Fitters steer a hanging glass pane by a handrail above the lifter's four arms. Design the post that carries the rail on each arm, 800 a year.

Take the arm's top face as datum. The arm is 50 mm square tube with 6 mm corner radii, so its flat top is 38 mm wide. The rail is 25 mm round steel tube. It crosses the arm at right angles, with its axis 80 mm above the datum. Both joints are welded.

Two fitters may push on the rail with 200 N each, in any level direction, and one post may have to take it all. The rail also ties the arms together, so the posts are strained as the arms bend under a pane. Expect rain and knocks.

A short piece of 30 × 30 × 2.5 mm square tube does this with no tooling. At 30 mm wide it stands on the arm's 38 mm flat, with 4 mm on each side for a fillet weld.

The pushes give 400 N × 80 mm = 32 N m at the foot, only 15 to 20 MPa in this section, depending on their direction. The strain from the bending arms comes on top, so I keep to S355.

The tube is sawn to 74.5 mm and its top is coped on the mill. The cope follows a 25.1 mm circle and is 7 mm deep, in the two walls that the rail crosses. The rail drops into it and sits at the right height before welding, without a spacer. About 67 mm stays open between arm and rail for a gloved hand.

The model, in build123d:

```python
"""Rail post."""

from build123d import *

ARM = 50
ARM_Z = 80
ARM_TOP = ARM_Z + ARM / 2
RAIL = 25
RAIL_Z = 185
POST, POST_WALL, POST_R, COPE, COPE_R = 30, 2.5, 4, 7, RAIL / 2 + 0.05
POST_HEIGHT = RAIL_Z - RAIL / 2 + COPE - ARM_TOP


def hollow_section(plane, width, height, wall, radius):
    with BuildSketch(plane) as section:
        RectangleRounded(width, height, radius)
        RectangleRounded(width - 2 * wall, height - 2 * wall, radius - wall, mode=Mode.SUBTRACT)
    return section.sketch


with BuildPart() as post:
    extrude(hollow_section(Plane.XY, POST, POST, POST_WALL, POST_R), amount=POST_HEIGHT)
    with Locations((0, 0, RAIL_Z - ARM_TOP)):
        Cylinder(COPE_R, 2 * POST, rotation=(90, 0, 0), mode=Mode.SUBTRACT)

result = post.part
```
